The lock nut that preloads our screw's bearing pair can't be reached where it would naturally sit. Please design the piece that goes between them.

Measure from the outer face of the bearing's inner ring:
- The journal is 25 mm in diameter. Its M25 × 1.5 thread runs from 18 to 37 mm.
- The inner ring is 33.5 mm across. The outer ring begins at 34.1 mm and must not be touched.
- A fixed 44 mm bore surrounds the journal up to 22 mm. Beyond that is an open chamber of 60 mm.
- The nut is 7 mm thick. It has a 2 mm nose, 32 mm across at its tip, and then spanner slots on a 38 mm diameter. The slots must stand in the chamber.

The piece carries up to 1,500 N of thrust on top of the preload, and turns with the screw. The place is damp. We need five a year.

This is a plain sleeve that moves the nut outward. At 20 mm long, it puts the nut's slots 22 mm from the bearing, just where the chamber opens, and the nut still sits wholly on the thread.

The outside is 33 mm, so the sleeve bears on the inner ring and stays clear of the outer one. The bore is 25.1 mm, which slides over the journal. All edges have 0.5 mm chamfers.

The chamfers and the nut's nose leave a contact ring from 26.1 to 32 mm, or 269 mm². The thrust adds 1,500 / 269 = 5.6 MPa there, which is little for C45.

What matters is that both faces are square, since a tilted face would bend the journal when the nut is tightened. I turn and bore the sleeve from bar and zinc-plate it against the damp.

The model, in OpenSCAD:

```openscad
// Bearing spacer.

$fn = 96;

BEARING_BORE = 25;  // 7205
LEAD_IN = 0.5;
SPACER_LENGTH = 20;


module collar(inside, outside, length) {
    ri = inside / 2;
    ro = outside / 2;
    rotate_extrude()
        polygon([
            [ri + LEAD_IN, 0],
            [ro - LEAD_IN, 0],
            [ro, LEAD_IN],
            [ro, length - LEAD_IN],
            [ro - LEAD_IN, length],
            [ri + LEAD_IN, length],
            [ri, length - LEAD_IN],
            [ri, LEAD_IN]
        ]);
}


collar(BEARING_BORE + 0.1, 33, SPACER_LENGTH);
```
